An underwater vehicle drops an 11 kg weight in an emergency. Your part hangs the weight from a sliding pin. Eight a year, wet with sea water.

All heights are from the floor of the well in the weight, which is 40 mm across and 80 mm deep.
- A magnesium M10 bolt comes up through the floor on the axis and stands 24 mm above it. If the pin sticks, the bolt corrodes through and frees the weight; it is new for each dive. A 4 mm dowel hole, 11 mm off the axis on the side where the pin enters, stops rotation.
- A coil spring of 32 mm inside diameter stands round your part up to 81 mm and pushes the weight down with 200 N.
- From 81 to 91 mm you pass a 17 mm hole.
- From 91 to 121 mm you enter a slot 10.4 x 22 mm, which must set the weight's angle.
- An 8 mm pin crosses at 106 mm, along the slot's 10.4 mm width. It enters from one side and must find its hole.

The load is small: 108 N of weight and 200 N of spring. About 62 mm² remain beside the pin hole, so the stress is only 5 MPa. Fit and corrosion decide, and I turn it from 316 stainless bar.

The lower body is 30 mm across up to 78 mm, so it guides the spring with 1 mm of play all round. Above that it steps down to 16 mm to pass the 17 mm hole.

From 89 mm to the top at 118 mm, two milled flats leave a tongue 10 mm thick. It enters the slot only with the cross hole in line with the pin. Half a turn round it enters too, with the countersink on the far side; the weight's safing screw, 50 mm off the axis, then misses its thread and shows the mistake. A 4 mm chamfer at the tip finds the slot.

The cross hole is 8.5 mm, countersunk where the pin enters. It sits 0.2 mm low, so that the hanging weight has almost no drop left in it. The foot has an M10 thread 27 mm deep and a reamed seat for the dowel.

The part in CadQuery (millimetres):

```python
"""Coupler. It stands on the well's floor at z = 0, and the pin enters from +x. PIN_Z, CANISTER_Z, WEIGHT_TOP and COUPLER_TOP are heights from the vehicle's axis, 201 mm above that floor."""

from math import radians, tan
import cadquery as cq

PITCH = {3: 0.5, 4: 0.7, 5: 0.8, 6: 1, 8: 1.25, 10: 1.5, 12: 1.75, 16: 2}
LEAD_IN = 0.5
SMALL_DOWEL = (4, 12)
PIN_Z = -95
PIN_D = 8
BLOCK_H = 30
CANISTER_Z = PIN_Z - BLOCK_H / 2
WEIGHT_TOP = -121
WEIGHT_WELL = 80
COUPLER_D, COUPLER_BODY_D, COUPLER_TOP, COUPLER_FLATS, COUPLER_DOWEL_R = 16, 30, PIN_Z + 12, 10, 11


def blind_hole(x, d, depth, drill_d, drill_depth):
    """A hole up from z = 0, with the drill's smaller bore and its point beyond the full diameter."""
    r, core = d / 2, drill_d / 2
    return (
        cq.Workplane("XZ", origin=(x, 0, 0))
        .polyline([
            (0, 0), (r, 0), (r, depth), (core, depth), (core, drill_depth),
            (0, drill_depth + core / tan(radians(59))),
        ])
        .close()
        .revolve(360, (0, 0, 0), (0, 1, 0))
    )


COUPLER_L = COUPLER_TOP - WEIGHT_TOP + WEIGHT_WELL
COUPLER_NECK, COUPLER_TONGUE = WEIGHT_WELL - 2, COUPLER_L - COUPLER_TOP + CANISTER_Z - 2  # where the spring's guide ends, and the flats begin

coupler = (
    cq.Workplane("XZ")
    .polyline([
        (0, 0),
        (COUPLER_BODY_D / 2 - LEAD_IN, 0),
        (COUPLER_BODY_D / 2, LEAD_IN),
        (COUPLER_BODY_D / 2, COUPLER_NECK - 2),
        (COUPLER_BODY_D / 2 - 2, COUPLER_NECK),
        (COUPLER_D / 2, COUPLER_NECK),
        (COUPLER_D / 2, COUPLER_L - 4),
        (COUPLER_D / 2 - 4, COUPLER_L),
        (0, COUPLER_L),
    ])
    .close()
    .revolve(360, (0, 0, 0), (0, 1, 0))
)

# flats
flat_x = (COUPLER_FLATS + COUPLER_D) / 2
coupler = coupler.cut(
    cq.Workplane("XY", origin=(0, 0, COUPLER_TONGUE))
    .pushPoints([(flat_x, 0), (-flat_x, 0)])
    .rect(COUPLER_D, COUPLER_D)
    .extrude(COUPLER_L)
)

# bolt
coupler = coupler.cut(blind_hole(0, 10, 27, 10 - PITCH[10], 27 + 3 * PITCH[10]))

# dowel, reamed
dowel_d, dowel_depth = SMALL_DOWEL[0], SMALL_DOWEL[1] / 2
coupler = coupler.cut(blind_hole(COUPLER_DOWEL_R, dowel_d, dowel_depth, dowel_d - 0.1, dowel_depth + 1))

# pin
coupler = (
    coupler
    .copyWorkplane(cq.Workplane("YZ", origin=(COUPLER_FLATS / 2, 0, COUPLER_L - COUPLER_TOP + PIN_Z - 0.2)))
    .cskHole(PIN_D + 0.5, PIN_D + 3.5, 90)
)

result = coupler
```
